400 a year, two in each robot: a seal for the flanges of a mist chamber. One lies between a tank lid and a tray's flange, the other between that flange and a hood's.

Both flanges are formed plastic, 166 x 210 mm with corners of 46 mm radius, so they are neither quite flat nor quite even in thickness. The opening in their middle is 140 x 184 mm with corners of 20 mm radius. Four spacers, 6 mm across, pass through at x = ±77 and y = ±45 mm from the middle. They carry the screws' pull and fix each gap at 2.75 mm.

The seal keeps in disinfectant mist and splashes at about 1 mbar. It must survive being opened for service.

With the gap fixed and the flanges uneven, the seal has to be soft and thicker than the gap. A solid rubber sheet would push the thin flanges apart between the screws. I take closed-cell EPDM foam, which resists the disinfectant and doesn't soak it up.

At 4 mm thick it is squeezed by 1.25 mm, or 31 %. That leaves some squeeze where a flange comes out thin.

The outline follows the flange and the inner edge follows the opening, so no ledge collects liquid. The ring is 13 mm wide along the sides and 7.6 mm at the corners. Holes of 6.5 mm clear the spacers, with at least 2.75 mm of foam beside them.

The gasket is flat and is laser-cut from sheet, which needs no cutting die. Both places take the same piece.

The part in FreeCAD (millimetres):

```python
"""Tray gasket."""

import FreeCAD as App
import Part
from FreeCAD import Vector

SIDES = (-1, 1)
WALL = 3
GASKET_T = 4
SPACER_HOLE = 6.5
TUB = (128, 172, 14)
TUB_ROOT = 3
TUB_FLANGE, TUB_SCREWS = (166, 210, 46), (154, 90)


def rounded_rectangle(length, width, radius):
    """A face in XY, centred on the origin, with rounded corners."""
    x, y = length / 2 - radius, width / 2 - radius
    corners = [(x, y, 0), (-x, y, 90), (-x, -y, 180), (x, -y, 270)]
    arcs = [Part.makeCircle(radius, Vector(cx, cy, 0), Vector(0, 0, 1), a, a + 90)
            for cx, cy, a in corners]
    edges = []
    for arc, following in zip(arcs, arcs[1:] + arcs[:1]):
        start = arc.valueAt(arc.LastParameter)
        end = following.valueAt(following.FirstParameter)
        edges += [arc, Part.makeLine(start, end)]
    return Part.Face(Part.Wire(edges))


def holes(shape, d, places, depth=20):
    """Cuts a hole along z at each place, as deep to either side."""
    for place in places:
        shape = shape.cut(Part.makeCylinder(d / 2, 2 * depth, place - Vector(0, 0, depth)))
    return shape


def grid(at, dx, dy):
    """The four corners of a rectangle about a place."""
    return [at + Vector(i * dx / 2, j * dy / 2, 0) for i in SIDES for j in SIDES]


TUB_HOLES = grid(Vector(), *TUB_SCREWS)


def tub_plan(grow):
    """The outline of tray and hood at the rim, grown by so much."""
    return rounded_rectangle(TUB[0] + 2 * grow, TUB[1] + 2 * grow, TUB[2] + grow)


gasket = rounded_rectangle(*TUB_FLANGE).extrude(Vector(0, 0, GASKET_T))
gasket = gasket.cut(tub_plan(WALL + TUB_ROOT).extrude(Vector(0, 0, GASKET_T)))
gasket = holes(gasket, SPACER_HOLE, TUB_HOLES)

result = gasket
Part.show(result)
```
